Grippers bolt to this flange at the end of a robot that carries 500 kg, centred 200 mm before it, with up to 2.5 kN m of torque about its axis. From the centre of the reducer's output face (y up), the output is 172 mm across, stands 5 mm out of the reducer's fixed case and has seventeen M10 threads: seven at 74 mm radius, 14° apart and centred on +x, and ten at (-41, ±60), (-23, ±60), (-10, ±72.5), (6.5, ±65) and (23.5, ±71). The gripper needs a 76 mm recess, 10 mm deep, twelve M8 on a 94 mm circle and a 12 mm dowel hole at (-70, 0), and an 8 mm gauge pin must find the zero position from above, 8 mm before the output face. Volume: 100 a year.

At 500 kg the load bends the joint by 4.9 kN x 0.222 m = 1.1 kN m, but torque is the harder case. Seventeen M10 at about 40 kN each, with friction of 0.12 at 72 mm mean radius, hold 5.9 kN m against 2.5, so no dowel has to carry it between reducer and flange. At the tool face it does: the gripper's twelve M8 at about 25 kN each hold only 12 x 25 kN x 0.12 x 0.047 m = 1.7 kN m. The gripper must therefore have its 12 mm dowel, which takes the other 0.8 kN m as 11 kN at 70 mm radius, or 100 MPa in shear.

I turn the flange from C45 bar, 186 mm across. A 3 mm lip at the back fits over the reducer's output and centres the flange. The body is 22 mm thick: 12 mm under the screw heads and 10 mm to sink them, so nothing stands above the tool face. The 10 mm recess leaves a 12 mm floor.

The gripper's M8 have 14 mm of thread. Its dowel hole goes right through, as do two reamed 10 mm holes at (39, ±63.5). The gauge hole is reamed 7 mm deep into the rim's top.

The model, in FreeCAD:

```python
"""Tool flange."""

import math
import FreeCAD as App
import Part
from FreeCAD import Vector

ZERO_PIN = 8
PITCH = {3: 0.5, 4: 0.7, 6: 1, 8: 1.25, 10: 1.5, 12: 1.75, 16: 2, 20: 2.5}
CLEARANCE = {3: 3.4, 4: 4.5, 6: 6.6, 8: 9, 10: 11, 12: 13.5, 16: 17.5, 20: 22}
FLANGE_R, FLANGE_THICK, FLANGE_GRIP = 93, 22, 12
CARRIER_R = 86
CARRIER_BOLT, CARRIER_BOLTS_R = 10, 74
FLANGE_SCREWS_SIDE = [(-41, 60), (-23, 60), (-10, 72.5), (6.5, 65), (23.5, 71)]
FLANGE_SCREW_STEP = 14
SIDES = (-1, 1)


def behind(y, z=0, x=0):
    return App.Placement(Vector(x, y, z), App.Rotation(Vector(1, 0, 0), -90))


def polar(r, angle):
    return r * math.cos(math.radians(angle)), r * math.sin(math.radians(angle))


def spots(z, points):
    return [App.Placement(Vector(x, y, z), App.Rotation()) for x, y in points]


def circle(z, r, count, start=0.0):
    return spots(z, [polar(r, start + 360 * k / count) for k in range(count)])


def spun(profile):
    """Revolves corners (radius, z) about z."""
    points = [Vector(r, 0, z) for r, z in profile]
    face = Part.Face(Part.makePolygon(points + points[:1]))
    return face.revolve(Vector(0, 0, 0), Vector(0, 0, 1), 360)


def placed(shape, places):
    return [shape.transformed(place.toMatrix()) for place in places]


def reamed(places, d, depth):
    r = d / 2
    cutter = spun([(0, -depth - 0.6 * r), (r, -depth), (r, -0.5), (r + 0.5, 0), (0, 0)])
    return placed(cutter, places)


def tapped(places, size, thread):
    pitch = PITCH[size]
    r, mouth = round(size - pitch, 1) / 2, size / 2
    depth = thread + 2 * pitch
    cutter = spun([
        (0, -depth - 0.6 * r), (r, -depth), (r, -thread),
        (mouth, -thread), (mouth, -0.5), (mouth + 0.5, 0), (0, 0),
    ])
    return placed(cutter, places)


def zero_holes(*places):
    """For the gauge pin that finds the zero position."""
    return reamed(places, ZERO_PIN, 7)


TOOL_FLANGE = [
    (0, 0), (CARRIER_R, 0),
    (CARRIER_R, -2.5), (CARRIER_R + 0.5, -3),
    (FLANGE_R - 0.5, -3), (FLANGE_R, -2.5),
    (FLANGE_R, FLANGE_THICK - 1), (FLANGE_R - 1, FLANGE_THICK),
    (38 + 0.8, FLANGE_THICK), (38, FLANGE_THICK - 0.8),
    (38, FLANGE_THICK - 10), (0, FLANGE_THICK - 10),
]

carrier_bolts = [polar(CARRIER_BOLTS_R, FLANGE_SCREW_STEP * k) for k in range(-3, 4)]
carrier_bolts += [(x, s * y) for s in SIDES for x, y in FLANGE_SCREWS_SIDE]

spot_face = Part.makeCylinder(16.8 / 2, FLANGE_THICK - FLANGE_GRIP)
clearance_hole = Part.makeCylinder(CLEARANCE[CARRIER_BOLT] / 2, FLANGE_THICK + 2)

holes = placed(clearance_hole, spots(-1, carrier_bolts))
holes += tapped(circle(FLANGE_THICK, 47, 12), 8, 14)
holes += reamed(spots(FLANGE_THICK, [(-70, 0)]), 12, FLANGE_THICK + 1)
holes += reamed(spots(FLANGE_THICK, [(39, -63.5), (39, 63.5)]), 10, FLANGE_THICK + 1)
holes += zero_holes(behind(FLANGE_R, 8))

piece = spun(TOOL_FLANGE)
piece = piece.cut(placed(spot_face, spots(FLANGE_GRIP, carrier_bolts)))
piece = piece.cut(holes)

result = piece
Part.show(result)
```
